A robot's doors swing out and round its side. Each door leaf is steered by a free-turning vertical shaft with a crank near each end; this part is that crank. There are eight a robot, 8,000 a year, half for right-hand doors and half for left.

Datum: the shaft's axis, seen from above on a right-hand door; x outboard, y forward. With the door shut, the leaf's pin is at (−75, 42). To open, the crank turns clockwise by about 144°. The edge of the doorway then lies in the way: it stands 24 to 50 mm forward and, depending on the door and the height, from 4 mm inboard to 15 mm outboard, and the shell runs on outboard and rearward from there. The crank must reach round it.

The shaft's end is 8 mm and must turn with the crank. The 6 mm leaf pin runs in a pressed bush of 8 mm outside diameter. Where the pin passes, the gap for the crank is 16 mm high; where the crank sweeps under a stop for the leaf, it is 9 mm. Allow a guest's pull of 120 N between the two axes.

A straight link would cut through the shell when open, so this one is bent in its own plane. From the shaft it runs 43 mm rearward, crosses 53 mm inboard, then goes forward to the pin. Turned through 144°, the second elbow stands about 71 mm forward of the shaft, outside the doorway's edge.

That detour costs bending. The elbow lies 69 mm off the line between the axes, so 120 N makes 8.2 N m. On a section 12 mm wide and 4 mm thick (96 mm³) that would be 86 MPa in a straight bar. The bend is tight, 8 mm in inner radius, which raises the stress at its inner edge to about 120 MPa, a third of what S355 yields at.

The link is flat, so a laser cuts it from sheet with no bending, and turning it over makes the other hand. At 4 mm it leaves room in the 16 mm gap for the bush and the pin's head, and 5 mm in all under the stop. Both eyes are 16 mm across with 8 mm reamed holes, which leaves 4 mm of steel round the bush. The shaft's end is welded into the other eye, and the pair is zinc-plated afterwards.

The part in build123d (millimetres):

```python
"""Guide link: the crank of a right-hand door, shut and seen from above. The shaft's axis stands at GUIDE, not at the origin; z = 0 is the middle of the thickness."""

from build123d import *

THICK = 4
LEAF_OUT = (90, 207)
GUIDE = (165, 165)
GUIDE_ELBOWS = ((165, 122), (112, 116))
GUIDE_W = 12
LINK_T = THICK
LINK_EYE = 16
BUSH_D = 8


def rounded_polygon(corners, plane=Plane.XY):
    """A face through corners (u, v) or (u, v, radius)."""
    face = Face(Wire.make_polygon([corner[:2] for corner in corners]))
    for corner in corners:
        if len(corner) > 2 and corner[2] > 0:
            face = face.fillet_2d(corner[2], [face.vertices().sort_by_distance((*corner[:2], 0))[0]])
    return plane * (face if face.normal_at().Z > 0 else -face)


def strip(path, width, plane=Plane.XY, radius=None):
    """A band along a polyline with round bends: the section of a bent sheet (inner radius one thickness), or a cranked link."""
    points, radius = [Vector(*point) for point in path], radius or width
    ways = [(b - a).normalized() for a, b in zip(points, points[1:])]
    sides = {1: [], -1: []}
    for point, before, after in zip(points, ways[:1] + ways, ways + ways[-1:]):
        mitre, turn = (before + after).rotate(Axis.Z, 90) / (1 + before.dot(after)), before.cross(after).Z
        for side, corners in sides.items():
            corner = point + mitre * side * width / 2
            corners.append((corner.X, corner.Y, 0 if abs(turn) < 1e-6 else radius + width * (turn * side < 0)))
    return rounded_polygon(sides[-1] + sides[1][::-1], plane)


path = [GUIDE, *GUIDE_ELBOWS, LEAF_OUT]
width = GUIDE_W

with BuildPart() as part:
    with BuildSketch():
        add(strip(path, width, radius=8))
        with Locations(path[0], path[-1]):
            Circle(LINK_EYE / 2)
            Circle(BUSH_D / 2, mode=Mode.SUBTRACT)
    extrude(amount=LINK_T / 2, both=True)

result = part.part
```
